A light arm turns about the threaded end of a piston rod on a 6804 bearing. The bearing's bore is larger than the thread, so something must carry it there.

What it meets, along the rod's axis:

- Rod: M16 × 1.5 male thread.
- Bearing: 20 mm bore, 7 mm wide; inner ring up to 23.8 mm across, outer ring from 24.2 mm.
- On one side, a fork's flat end, 24 mm across inside a 0.5 mm chamfer on its 25 mm neck.
- On the other, a jam nut, 24 mm across flats, tightened hard against the fork through this part.

The outer ring must turn freely while the nut is tight. The arm puts only 3.3 N on the bearing, at 43 mm from the axis. Dry room; six a year.

The nut's clamping force has to pass by the bearing, not through it. A steel bush does that: a 20 mm spigot for the inner ring, 7.2 mm long against the bearing's 7. The fork then seats on the bush. The extra 0.2 mm also keeps the fork's 24 mm face clear of the outer ring, which starts at 24.2 mm, only 0.1 mm further out on each side.

On the nut's side a flange 2 mm thick holds the bearing up. It is 23 mm across, so it touches the inner ring alone and keeps the wider nut away from the outer one.

The bore is 16.2 mm, to slide over the thread. I turn it from free-cutting steel, with the bearing seat and bore in one chucking so that they run true, and zinc plate it. Small chamfers lead it into the bearing and over the thread.

The part in OpenSCAD (millimetres):

```openscad
// Arm bush.

$fn = 96;

END_PLAY = 0.2;
SMALL_LEAD_IN = 0.3;
BEARING_BORE = 20;
BEARING_WIDTH = 7;

// the jam nut clamps it to the fork
ARM_BUSH_BORE = 16.2;
ARM_BUSH_FLANGE_D = 23;
ARM_BUSH_FLANGE = 2;
ARM_BUSH = BEARING_WIDTH + END_PLAY;

module bush() {
    rotate_extrude()
        polygon([
            [ARM_BUSH_BORE / 2 + SMALL_LEAD_IN, -ARM_BUSH_FLANGE],
            [ARM_BUSH_FLANGE_D / 2, -ARM_BUSH_FLANGE],
            [ARM_BUSH_FLANGE_D / 2, 0],
            [BEARING_BORE / 2, 0],
            [BEARING_BORE / 2, ARM_BUSH - SMALL_LEAD_IN],
            [BEARING_BORE / 2 - SMALL_LEAD_IN, ARM_BUSH],
            [ARM_BUSH_BORE / 2, ARM_BUSH],
            [ARM_BUSH_BORE / 2, -ARM_BUSH_FLANGE + SMALL_LEAD_IN]
        ]);
}

bush();
```
